This housing carries the lowest pitch joint of a desktop robot's column. Datum: the joint's axis at mid-width.

Below: a turntable at 47.5. Four lugs on it, outer faces 72 apart, take M3 cross screws 42 below the axis, 22 in front and behind. Right: a servo, 33.5 x 58.5 x 44, face at 34, tail down, goes in from the side on a plate with M3 screws 26.5 in front and behind, at heights 0 and ±9. Left: a Ø30 bearing cup seats at 44 on three M2.5 on Ø54 and needs 0.75 of float. Behind the servo: a 56 x 30 board, 22 behind the axis, on two M2.5, 15 below it, 19 right and 29 left. Its plugs are reached from the rear.

Link rims turn 40.5 out, beyond radius 34.5. The left link's upward lug, 5 wide from radius 31.5, stops at 64° each way. Joint torque 7.2 N m; 50 N from above. 100 yearly.

Servo, bearing, board and turntable all meet here from different sides, which suits powder-printed PA12: no draft, and every boss in one piece. It is smoothed and painted.

The foot is a tub, 78 wide and 73 deep, with 3 mm cheeks and a 2.5 mm wall. The right side is open so that the servo slides in; only two corner tabs stay, for the cross screws. Lugs 8 deep hold the plate's M3 inserts. The left cheek has a Ø31.5 hole for the cup, and three bosses bring its seat from 39 out to 44.

The rear wall is open from the crown to 35 below the axis, with four insert bosses for a cover. A bar, 8 wide and 2.5 thick, carries the board and passes 0.55 behind the servo. On the left cheek two ribs, 2.4 thick and 8 high, catch the link's lug.

CAD program (CadQuery, mm):

```python
"""Foot. The origin is the joint's axis at mid-width; x points to the rear, y up and z to the right. J2 is this joint."""

import math
import cadquery as cq

WALL = 2.5
FIT = 0.3  # play on each side of printed and laser-cut pieces
CLEAR = {2: 2.4, 2.5: 2.9, 3: 3.4}  # clearance holes
SINK = {2: 4.5, 2.5: 5.6, 3: 6.72}  # ISO 10642 heads
INSERT_D = {2: 3, 2.5: 3.5, 3: 4}
INSERT_HOLE_L = 6
J2_Z = 83
SWING = 60  # to each side of upright
SERVO_FACE = 34
DISC_TOP = 35.5
STOP_W = 5
STOP_BEYOND = 4
BLOCK_R, BLOCK_HALF, BLOCK_EDGE_R, CHEEK = 36.5, 39, 2, 3
LID_Z = BLOCK_HALF - CHEEK
FOOT_RISE, FOOT_DROP = 3.5, J2_Z - DISC_TOP
FOOT_SCREW_Y, FOOT_SCREW_UP, FOOT_TAB = 22, 5.5, (17.5, 11.5)
LUG_X, LUG_Y, LUG_EDGE, LUG_DEEP = 26.5, 9, 4, 8  # servo plates' screws
STOP_RIB_RS, STOP_RIB_ANGLE, STOP_RIB_H, STOP_LUG_R = (31.3, 33.7), 15, 8, 31.5  # stops of the pitch joints
# the rear cover reaches from y = low to high, and from the left cheek to z = right
HATCH_LOW, HATCH_HIGH, HATCH_RIGHT, HATCH_SCREW_YS = -35, 50, 24, (-30.5, 10)
HATCH_BOSS_W, HATCH_BOSS_X, HATCH_SEAT_X, HATCH_SCREW_IN, HATCH_LEDGE = 8, 32.5, 34.5, 5, (6, 2)
FOOT_BOSS_X = 28.5  # the foot's bosses end with their inserts, so that the junction board's plugs pass under them
JUNCTION_AT = (22, -11, -5)
JUNCTION_HOLES = [(-24, -4), (24, -4)]
JUNCTION_BAR = (17.3, 2.5, 8)  # its face toward the servo, thickness and width
CUP_D = 30
CUP_SEAT_Z = 44
CUP_PCD = 54
CUP_BOSS_D = 7.5
CUP_FLOAT = 0.75


def level(z):
    return cq.Workplane("XY", origin=(0, 0, z))


def foot_outline(low, high, inset=0.0):
    """The foot's outline, filled from z = low to high."""
    r = BLOCK_R - inset
    return (
        level(low)
        .moveTo(-r, -FOOT_DROP)
        .lineTo(-r, FOOT_RISE)
        .threePointArc((0, FOOT_RISE + r), (r, FOOT_RISE))
        .lineTo(r, -FOOT_DROP)
        .close()
        .extrude(high - low)
    )


def foot_opening():
    """The foot's open side: two corner tabs stay for the screws into the disc."""
    tabs = (
        level(LID_Z)
        .pushPoints([(s * BLOCK_R, -FOOT_DROP) for s in (-1, 1)])
        .rect(2 * (BLOCK_R - FOOT_TAB[0]), 2 * FOOT_TAB[1])
        .extrude(CHEEK)
    )
    return foot_outline(LID_Z, BLOCK_HALF, WALL).cut(tabs)


def stop_rib(start):
    inside, outside = STOP_RIB_RS

    def at(radius, part):
        a = math.radians(start + part * STOP_RIB_ANGLE)
        return radius * math.cos(a), radius * math.sin(a)

    return (
        level(-BLOCK_HALF)
        .moveTo(*at(inside, 0))
        .lineTo(*at(outside, 0))
        .threePointArc(at(outside, 0.5), at(outside, 1))
        .lineTo(*at(inside, 1))
        .threePointArc(at(inside, 0.5), at(inside, 0))
        .close()
        .extrude(-STOP_RIB_H)
    )


# A tub that is open on the drive side
foot = (
    foot_outline(-BLOCK_HALF, BLOCK_HALF)
    .faces("|Z")
    .edges("not <Y")
    .fillet(BLOCK_EDGE_R)
    .cut(foot_outline(-LID_Z, LID_Z, WALL))
    .cut(foot_opening())
)

# Two ribs on the left cheek; the left link's lug runs between them
turn = SWING + STOP_BEYOND + math.degrees(math.asin(STOP_W / 2 / STOP_LUG_R))
for start in (90 - turn - STOP_RIB_ANGLE, 90 + turn):
    foot = foot.union(stop_rib(start))

# Two lugs for the servo
lugs = (
    level(SERVO_FACE)
    .pushPoints([(s * BLOCK_R, 0) for s in (-1, 1)])
    .rect(2 * (BLOCK_R - LUG_X + LUG_EDGE + 0.5), 2 * (LUG_Y + LUG_EDGE + 0.5))
    .extrude(-LUG_DEEP)
    .intersect(foot_outline(SERVO_FACE - LUG_DEEP, SERVO_FACE, WALL / 2))
)
lug_holes = level(SERVO_FACE).rarray(2 * LUG_X, LUG_Y, 2, 3).circle(INSERT_D[3] / 2).extrude(-INSERT_HOLE_L)
foot = foot.union(lugs).cut(lug_holes)

# Three bosses for the idler's cup
cup_hole = level(-BLOCK_HALF).circle(CUP_D / 2 + CUP_FLOAT).extrude(CHEEK)
cup_screws = level(-CUP_SEAT_Z).polarArray(CUP_PCD / 2, -90, 360, 3)
cup_bosses = cup_screws.circle(CUP_BOSS_D / 2).extrude(CUP_SEAT_Z - BLOCK_HALF)
cup_inserts = (
    level(-CUP_SEAT_Z).polarArray(CUP_PCD / 2, -90, 360, 3).circle(INSERT_D[2.5] / 2).extrude(INSERT_HOLE_L)
)
foot = foot.cut(cup_hole).union(cup_bosses).cut(cup_inserts)

# The rear hatch, through which the plugs are reached
reach = HATCH_SCREW_IN + HATCH_BOSS_W / 2
for low, high in ((-LID_Z, reach - LID_Z), (HATCH_RIGHT - reach, HATCH_RIGHT + HATCH_BOSS_W / 2)):
    bosses = (
        level(low)
        .pushPoints([((FOOT_BOSS_X + BLOCK_R) / 2, y) for y in HATCH_SCREW_YS])
        .rect(BLOCK_R - FOOT_BOSS_X, HATCH_BOSS_W)
        .extrude(high - low)
        .intersect(foot_outline(low, high, WALL / 2))
    )
    foot = foot.union(bosses)

# a ledge lies under the seam on the crown
ledge_h = WALL / 2 + HATCH_LEDGE[1]
ledge = cq.Workplane("XY", origin=(0, FOOT_RISE + BLOCK_R - WALL / 2 - ledge_h, -LID_Z)).box(
    HATCH_LEDGE[0], ledge_h, LID_Z + HATCH_RIGHT, centered=(True, False, False)
)
foot = foot.union(ledge)

# The stretch of the wall that the rear cover takes, with a pad at each screw
hatch_wall = (
    foot_outline(-LID_Z, HATCH_RIGHT, -1)
    .cut(foot_outline(-LID_Z, HATCH_RIGHT, WALL))
    .intersect(
        cq.Workplane("XY", origin=(0, HATCH_LOW, -LID_Z)).box(
            2 * BLOCK_R, HATCH_HIGH - HATCH_LOW, LID_Z + HATCH_RIGHT, centered=False
        )
    )
)
hatch_screws = [(y, z) for y in HATCH_SCREW_YS for z in (HATCH_SCREW_IN - LID_Z, HATCH_RIGHT - HATCH_SCREW_IN)]
hatch_plane = cq.Workplane("YZ", origin=(HATCH_BOSS_X, 0, 0))
hatch_pads = (
    hatch_plane.pushPoints(hatch_screws)
    .rect(HATCH_BOSS_W + 2 * FIT, 2 * HATCH_SCREW_IN)
    .extrude(HATCH_SEAT_X - HATCH_BOSS_X)
)
hatch_inserts = (
    cq.Workplane("YZ", origin=(HATCH_BOSS_X, 0, 0))
    .pushPoints(hatch_screws)
    .circle(INSERT_D[2.5] / 2)
    .extrude(FOOT_BOSS_X - HATCH_BOSS_X)
)
foot = foot.cut(hatch_wall.union(hatch_pads)).cut(hatch_inserts)

# a bar from the cheek to the rear wall carries the junction board
face, thick, width = JUNCTION_BAR
bar_y, band = JUNCTION_AT[1] + JUNCTION_HOLES[0][1], HATCH_RIGHT + FIT
bar = cq.Workplane("XY", origin=(face, bar_y, -LID_Z)).box(
    thick, width, LID_Z + band + thick, centered=(False, True, False)
)
arm = cq.Workplane("XY", origin=(face, bar_y, band)).box(
    BLOCK_R - WALL / 2 - face, width, thick, centered=(False, True, False)
)
junction_screws = [(JUNCTION_AT[1] + y, JUNCTION_AT[2] - x) for x, y in JUNCTION_HOLES]
posts = (
    cq.Workplane("YZ", origin=(face, 0, 0))
    .pushPoints(junction_screws)
    .circle(CUP_BOSS_D / 2)
    .extrude(JUNCTION_AT[0] - face)
)
post_holes = (
    cq.Workplane("YZ", origin=(face, 0, 0))
    .pushPoints(junction_screws)
    .circle(INSERT_D[2.5] / 2)
    .extrude(JUNCTION_AT[0] - face)
)
foot = foot.union(bar).union(arm).union(posts).cut(post_holes)

# Screws into the disc
for s in (-1, 1):
    cheek = cq.Plane(origin=(0, FOOT_SCREW_UP - FOOT_DROP, s * BLOCK_HALF), xDir=(1, 0, 0), normal=(0, 0, s))
    foot = (
        foot.copyWorkplane(cq.Workplane(cheek))
        .pushPoints([(-FOOT_SCREW_Y, 0), (FOOT_SCREW_Y, 0)])
        .cskHole(CLEAR[3], SINK[3], 90, depth=CHEEK)
    )

result = foot
```
